- Removable outer cover of a waist-worn drive pack; keeps hands, clothes and knocks off it. Dry use; 100 a year.
- Datum: middle of the case's lower rear edge; x across, y negative away from the wearer, z up. Millimetres.
- Case: 152 wide, rim to y −6.7, floor 3 thick, out to |x| 48.5, with M3 clearance holes at (±31, −60). Hooks on top at |x| 61 to 71, y −9.3 to −13.7, z 152 to 155.4.
- Contents: side drives to |x| 73.5, y −42.5 (their bolt heads to −45.5), z 149; the stop switch to y −51; middle parts to y −65.7 for |x| under 38.
- A separate cover fills |x| under 55.7 above z 123; the fan breathes in at its lower front edge.
- A 5 mm lamp faces front at x 0, z 31.
- A stop key, 14 high and 4.4 thick with a 4 mm pin, enters the −x side at y −45.8, z 99. Its cord pulls round the waist.

The shell must come off easily, yet hold against a sideways tug on the stop cord. Its shoulders drop over the case's two hooks, and two M3 screws from below draw it down into inserts, so no screw shows in front.

At 100 a year a mould for one large cover is hard to repay. PA12 powder printing also makes the hook pockets and the key guide in one piece, and printing it face down gives the best skin where it shows.

The front follows the contents: a raised panel at y −68 between sloping facets, with flanks at −54. The panel stops at z 124, which leaves the fan's mouth open.

Walls are 2 mm. Facets and flanks are thinned to 1.2 mm inside their rims to save mass, but stay full round the key. There a guide stands out 15 mm with 0.3 mm of play a side, so that the cord's side pull bears on the guide and not on the switch. Resistance to knocks is still to be tested.

The part in CadQuery (millimetres):

```python
"""Outer shell. Hangs on the case's hooks and is drawn down by two screws from below."""

import math
import cadquery as cq

LEFT, RIGHT = -1, 1
SIDES = (LEFT, RIGHT)
GAP = 0.3
STRAP_Z = 99
PACK_W, PACK_H, PACK_D, FLANK_D = 152, 158, 68, 54
FLANK_X, PANEL_X, PANEL_TOP = 56, 38, 124
SHELL_T, CASE_T, FLOOR_T, RIM_D = 2, 2.5, 3, 6.7
CASE_H, FLOOR_X = 152, 48.5
CEILING = CASE_H - CASE_T
FLANK_T = 1.2
FLANK_RIM = 5
SHELL_SCREWS = [(-31, -60), (31, -60)]
LAMP_Z = 31
STOP_AT = (-64, STRAP_Z)
STOP_SIZE = (18, 6.5, 16)
KEY_W = 14
KEY_T = 4.4
KEY_GUIDE_L = 15
KEY_GUIDE_T = 2
CARTRIDGE_W = 40
CARTRIDGE_Y = -CASE_T - CARTRIDGE_W / 2


def both_sides(half):
    return half + [(-p[0], *p[1:]) for p in reversed(half) if p[0]]


def rounded(sketch, corners):
    """The outline through corners (x, y) or (x, y, radius), drawn on a workplane."""
    points = [cq.Vector(c[0], c[1]) for c in corners]
    for k, corner in enumerate(corners):
        here, radius = points[k], corner[2] if len(corner) > 2 else 0
        a, b = (points[k - 1] - here).normalized(), (points[(k + 1) % len(points)] - here).normalized()
        half = a.getAngle(b) / 2
        reach = radius / math.tan(half)
        start = here + a * reach
        sketch = sketch.lineTo(start.x, start.y) if k else sketch.moveTo(start.x, start.y)
        if radius:
            middle = here + (a + b).normalized() * (radius / math.sin(half) - radius)
            end = here + b * reach
            sketch = sketch.threePointArc((middle.x, middle.y), (end.x, end.y))
    return sketch.close()


def block(xs, ys, zs):
    """A box between two x, two y and two z."""
    return cq.Workplane("XY").box(*(abs(v[1] - v[0]) for v in (xs, ys, zs))).translate(tuple(sum(v) / 2 for v in (xs, ys, zs)))


def pack_plan(inset, back):
    """The shell's plan: two flanks and a raised panel between sloping facets."""
    lean = inset * math.tan(math.atan2(PACK_D - FLANK_D, FLANK_X - PANEL_X) / 2)
    return rounded(cq.Workplane("XY"), both_sides([
        (PANEL_X - lean, inset - PACK_D, 12 - inset), (FLANK_X - lean, inset - FLANK_D, 8 + inset),
        (PACK_W / 2 - inset, inset - FLANK_D, 6 - inset), (PACK_W / 2 - inset, back)]))


def stop_plane(x):
    """A workplane across the stop key, facing +x."""
    return cq.Workplane("YZ", origin=(x, STOP_Y, STOP_AT[1]))


def flank_relief():
    """What the shell's flanks are thinned by, inside their rims and clear of the stop key's guide."""
    inner, edge, top = PANEL_X + FLANK_RIM, FLANK_X + FLANK_RIM, PANEL_TOP - FLANK_RIM
    window = (
        rounded(cq.Workplane("XZ"), [
            (inner, 4 * FLANK_RIM), (edge, FLANK_RIM), (PACK_W, FLANK_RIM), (PACK_W, CEILING),
            (edge, CEILING), (edge, top, 2 * FLANK_RIM), (inner, top)])
        .extrude(PACK_D)
        .mirror("YZ", union=True)
    )
    return (
        pack_plan(FLANK_T, -RIM_D - FLANK_RIM).extrude(CASE_H)
        .intersect(window)
        .cut(stop_plane(-PACK_W / 2).circle(KEY_W / 2 + 2 * FLANK_RIM).extrude(2 * FLANK_RIM))
    )


STOP_Y = CARTRIDGE_Y - CARTRIDGE_W / 2 - STOP_SIZE[1] / 2

half, back = PACK_W / 2, -RIM_D - GAP

front = rounded(cq.Workplane("XZ"), both_sides([
    (half + 1, -1), (half + 1, PACK_H - 5), (half - 3, PACK_H, 3), (FLANK_X + 2, PACK_H, 3),
    (FLANK_X, CASE_H, 3), (FLANK_X, PANEL_TOP, 5)])).extrude(PACK_D + 1)
part = pack_plan(0, back).extrude(PACK_H).intersect(front).cut(flank_relief())

# guide of the stop key: it takes the cord's pull round the waist
guide = (
    stop_plane(SHELL_T - half)
    .rect(KEY_T + 2 * (GAP + KEY_GUIDE_T), KEY_W + 2 * (GAP + KEY_GUIDE_T))
    .extrude(-SHELL_T - KEY_GUIDE_L)
    .edges("|X").fillet(KEY_GUIDE_T)
)
part = part.union(guide)
part = part.cut(stop_plane(-half).rect(KEY_T + 2 * GAP, KEY_W + 2 * GAP).extrude(-KEY_GUIDE_L))

part = part.cut(pack_plan(SHELL_T, 0).extrude(CASE_H + GAP))
for s in SIDES:
    part = part.cut(block((s * (FLANK_X + 3.5), s * (half - 4)), (SHELL_T + 2 - FLANK_D, back - SHELL_T), (CASE_H, PACK_H - SHELL_T)))

floor = (
    pack_plan(SHELL_T / 2, CARTRIDGE_Y - CARTRIDGE_W / 2 - 0.5).extrude(SHELL_T)
    .cut(block((-FLOOR_X - 0.5, FLOOR_X + 0.5), (-2 * PACK_D, 2 * PACK_D), (-1, SHELL_T + 1)))
)
part = part.union(floor)

for x, y in SHELL_SCREWS:
    lug = rounded(cq.Workplane("XY", origin=(0, 0, FLOOR_T)), [
        (x - 5.5, 1 - PACK_D), (x + 5.5, 1 - PACK_D), (x + 5.5, y + 4.5, 4), (x - 5.5, y + 4.5, 4)]).extrude(8)
    part = part.union(lug)
part = part.cut(cq.Workplane("XY", origin=(0, 0, FLOOR_T)).pushPoints(SHELL_SCREWS).circle(4 / 2).extrude(8))

lamp_at = (0, -PACK_D, LAMP_Z)
part = part.cut(cq.Workplane(obj=cq.Solid.makeCone(4.5, 2.75, SHELL_T - 0.8, cq.Vector(*lamp_at), cq.Vector(0, 1, 0))))
part = part.cut(cq.Workplane("XZ", origin=lamp_at).circle(5.5 / 2).extrude(-SHELL_T))
part = part.cut(stop_plane(-half).circle(6 / 2).extrude(SHELL_T))

result = part
```
